- Closes the cable side of a robot's forearm, beside a laser cutting head.
- Datum: the wrist's bend axis, on the forearm's milled seat; x points toward the wrist's tip, z across, heights outward.
- Seat edge: straight at x −245 with half-height 52 mm, running to an arc of R55 round the datum. At x −245 the forearm steps up 8 mm from the seat.
- M4 threads, 9 deep, at x −233 and −80, z ±44.
- A gasket keeps the faces 0.8 mm apart.
- Beneath, loose leads move in a loop between x −190 and 49 and reach 9 mm above the seat. They must not rub on edges.
- Sparks, metal dust and the odd knock; taken off for service.
- 200 a year.

The leads stand 9 mm proud of the seat, so a flat plate won't do; the cover has to be a shallow tray. Plastic would suffer from sparks, and a pressed tray needs a tool that 200 a year won't pay for. A sand casting in A356 needs only a pattern, and it gives a stiff rim for the gasket.

It stands 14 mm high with a 4 mm roof. The inside is 10 mm deep, and with the gasket the leads have 1.8 mm to spare. The inner edges of the roof are rounded, but milling leaves the bosses' lower edges sharp, and the pair at x −80 stands among the moving leads. So the edges of that pair are filed round to 1 mm after milling, up to the wall. The sides lean 2° to leave the sand, and the outline follows the forearm's seat. The screw holes are drilled from the cast straight edge, so that it keeps its 0.6 mm from the forearm's step.

Each screw passes a solid boss that carries its force straight to the gasket. But from x −80 to the tip, 135 mm, no screw presses the rim, so the gasket is hardly squeezed there and by itself would let metal dust creep in. Round that end both faces of the gasket therefore get a coat of non-hardening gasket compound, renewed at each service. It is free of silicone, whose vapours can foul the laser's optics. The heads sink 6 mm into 8 mm counterbores, out of the way of knocks. Apart from the screw holes, only the gasket face is machined, from 3 mm of stock, and it stays unpainted.

The part in build123d (millimetres):

```python
"""Cable cover. z = 0 is its gasket face, 0.8 mm above the brief's datum; z points outward, and y lies across, as the brief's z does.
A cheek is one side of the forearm's fork."""

import math
from typing import NamedTuple
from build123d import *

UP = (Align.CENTER, Align.CENTER, Align.MIN)
X = Vector(1, 0, 0)
Z = Vector(0, 0, 1)
PITCH = {3: 0.5, 4: 0.7, 5: 0.8, 6: 1, 8: 1.25, 10: 1.5, 12: 1.75, 16: 2}
CLEAR = {3: 3.4, 4: 4.5, 5: 5.5, 6: 6.6, 8: 9, 10: 11, 12: 13.5, 16: 17.5}
TAP_DRILL = {3: 2.5, 4: 3.3, 5: 4.2, 6: 5, 8: 6.8, 10: 8.5, 12: 10.2, 16: 14}
PORT, WIDE_PORT = 8, 14  # grease ports, for DIN 906 plugs; a nipple goes in while a joint is filled
PORT_PITCH = {PORT: 1, WIDE_PORT: 1.5}
PORT_THREAD = {PORT: 11, WIDE_PORT: 14}
STOCK = 3  # on cast faces that are machined
PAST_REAMER = 0.6  # how far the drill goes beyond a reamed depth


class Holes(NamedTuple):
    """Like holes from one face, whose normal points out of the metal."""
    face: Plane
    at: list
    d: float
    depth: float
    kind: str = "through"  # or "blind", "tapped", "tapped through", "reamed", "port"
    sink: tuple = (0, 0)  # counterbore: diameter, depth


class Skim(NamedTuple):
    """A machined flat: a disc (diameter,) or a rectangle (length, width, corner radius) about the face's origin."""
    face: Plane
    size: tuple
    height: float = 2 * STOCK


def facing(origin, normal):
    return Plane(origin, x_dir=Z if abs(normal.X) else X, z_dir=normal)


def top(z):
    return facing((0, 0, z), Z)


def polar(radius, angle):
    return radius * math.cos(math.radians(angle)), radius * math.sin(math.radians(angle))


def revolved(points):
    with BuildPart() as body:
        with BuildSketch(Plane.XZ):
            Polygon(*points, align=None)
        revolve(axis=Axis.Z)
    return body.part


def drill_point(d, z):
    return [(d / 2, z), (0, z - d / 2 / math.tan(math.radians(59)))]


def ream_drill(d):
    return round(d, 1) - (0.25 if d > 13 else 0.2)


def drill(*patterns):
    for holes in patterns:
        r, (sink, deep) = holes.d / 2, holes.sink
        side = [(0, 0), (sink / 2, 0), (sink / 2, -deep), (r, -deep)] if sink else [(0, 0), (r, 0)]
        if holes.kind == "tapped":
            core = TAP_DRILL[holes.d]
            side += [(r, -holes.depth), (core / 2, -holes.depth), *drill_point(core, -holes.depth - 3 * PITCH[holes.d])]
        elif holes.kind == "reamed":
            side += [(r, -holes.depth), (ream_drill(holes.d) / 2, -holes.depth), *drill_point(ream_drill(holes.d), -holes.depth - PAST_REAMER)]
        elif holes.kind == "port":
            core = holes.d - PORT_PITCH[holes.d]
            side += [(r, -PORT_THREAD[holes.d]), (core / 2, -PORT_THREAD[holes.d]), *drill_point(core, -holes.depth)]
        elif holes.kind == "blind":
            side += drill_point(holes.d, -holes.depth)
        else:
            side += [(r, -holes.depth), (0, -holes.depth)]
        cutter = revolved(side)
        with Locations([holes.face.location * Pos(u, v) for u, v in holes.at]):
            add(cutter, mode=Mode.SUBTRACT)


def skim(*flats):
    for flat in flats:
        with BuildSketch(flat.face) as patch:
            Circle(flat.size[0] / 2) if len(flat.size) == 1 else RectangleRounded(*flat.size)
        extrude(patch.sketch, flat.height, dir=flat.face.z_dir, mode=Mode.SUBTRACT)


def hull(circles, plane=Plane.XY, inset=0):
    """The face inside a band drawn round circles (u, v, r), which are listed anticlockwise."""
    circles = [(Vector(u, v), r - inset) for u, v, r in circles]
    ways = [math.degrees(math.atan2((b - a).Y, (b - a).X) - math.acos((p - q) / (b - a).length)) for (a, p), (b, q) in zip(circles, circles[1:] + circles[:1])]
    edges = []
    for k, (centre, r) in enumerate(circles):
        sweep = (ways[k] - ways[k - 1]) % 360
        arc = [centre + Vector(*polar(r, ways[k - 1] + sweep * t)) for t in (0, 0.5, 1)]
        after, next_r = circles[(k + 1) % len(circles)]
        edges += [Edge.make_three_point_arc(*arc), Edge.make_line(arc[2], after + Vector(*polar(next_r, ways[k])))]
    return plane * Face(Wire(edges))


def lofted(faces, ruled=False):
    return Solid.make_loft([face.outer_wire() for face in faces], ruled)


FOREARM = 800
COVER_X = FOREARM - 245


class Cheek(NamedTuple):
    side: int
    crown: list  # x, distance of the outer face from the axis
    edge: list  # x, half the height
    end: float  # radius about the wrist's bend axis
    seat: float  # of its cover
    floor: float  # of its pocket
    lid: float  # the cover's height
    boss: float  # radius round the cover's screws


CABLE_CHEEK = Cheek(1, [(165, 68), (215, 85), (275, 89), (350, 86), (450, 80), (COVER_X + 5, 78)], [(165, 44), (230, 58), (330, 58), (450, 54), (COVER_X, 52)], 55, 70, 58, 14, 10)
COVER_BOLTS = [(x - FOREARM, z) for x in (COVER_X + 12, FOREARM - 80) for z in (-44, 44)]  # from the second pair to the tip, the gasket is set in compound
BOSS_EDGE = 1  # radius on the milled edges of the second pair's bosses, which stand among the leads
COVER_WALL, COVER_DRAFT = 4, math.tan(math.radians(2))


def cover_outline(cheek, corner=5):
    """Origin on the wrist's bend axis."""
    x, z = COVER_X + 0.5 + corner - FOREARM, cheek.edge[-1][1] - corner
    return [(x, z, corner), (x, -z, corner), (0, 0, cheek.end)]


def cheek_cover_holes(cheek):
    return Holes(facing((0, 0, cheek.lid), Z), COVER_BOLTS, CLEAR[4], cheek.lid + 1, sink=(8, cheek.lid - 8))


def cheek_cover_outside(cheek):
    with BuildPart() as cover:
        add(lofted([hull(cover_outline(cheek), top(z), (z + STOCK) * COVER_DRAFT) for z in (-STOCK, cheek.lid)], ruled=True))
        fillet(cover.faces().sort_by(Axis.Z)[-1].edges(), 3)
    return cover.part


def cover_room(outline, height, bosses, boss, radius):
    """Under a cover, round the bosses of its screws."""
    with BuildPart() as room:
        add(lofted([hull(outline, top(z), COVER_WALL + 0.5 + (z + STOCK) * COVER_DRAFT) for z in (-STOCK, height - COVER_WALL)], ruled=True))
        fillet(room.faces().sort_by(Axis.Z)[-1].edges(), radius)
        with Locations([(u, v, -STOCK) for u, v in bosses.at]):
            Cone(boss, boss + 1, height + STOCK, align=UP, mode=Mode.SUBTRACT)
    return room.part


def cheek_cover_room(cheek):
    return cover_room(cover_outline(cheek, 17), cheek.lid, cheek_cover_holes(cheek), cheek.boss, 2)


def round_bosses(cheek):
    """Rounds the milled edges of the bosses among the leads. The cutter is a cup that is cut off just short of the wall, so that the rim stays whole."""
    r = cheek.boss + 0.25  # just over a boss's radius where the rounding ends
    with BuildPart() as core:
        Cylinder(r, 3 * BOSS_EDGE, align=UP)
        fillet(core.edges().sort_by(Axis.Z)[0], BOSS_EDGE)
    with BuildPart() as cup:
        Cylinder(r + 1, 2 * BOSS_EDGE)
        add(core.part, mode=Mode.SUBTRACT)
        with Locations((0, 5, 0)):
            Box(40, 20, 10, align=(Align.CENTER, Align.MIN, Align.CENTER), mode=Mode.SUBTRACT)
    with Locations([Pos(u, v, -0.02) * Rot(0, 0, 0 if v > 0 else 180) for u, v in COVER_BOLTS[2:]]):  # the cup's floor just clears the gasket face
        add(cup.part, mode=Mode.SUBTRACT)


CHEEK_COVER_SEAT = Skim(facing((-90, 0, 0), -Z), (340, 160, 10))
cheek = CABLE_CHEEK

with BuildPart() as cover:
    add(cheek_cover_outside(cheek))
    add(cheek_cover_room(cheek), mode=Mode.SUBTRACT)
    skim(CHEEK_COVER_SEAT)
    round_bosses(cheek)
    drill(cheek_cover_holes(cheek))

result = cover.part
```
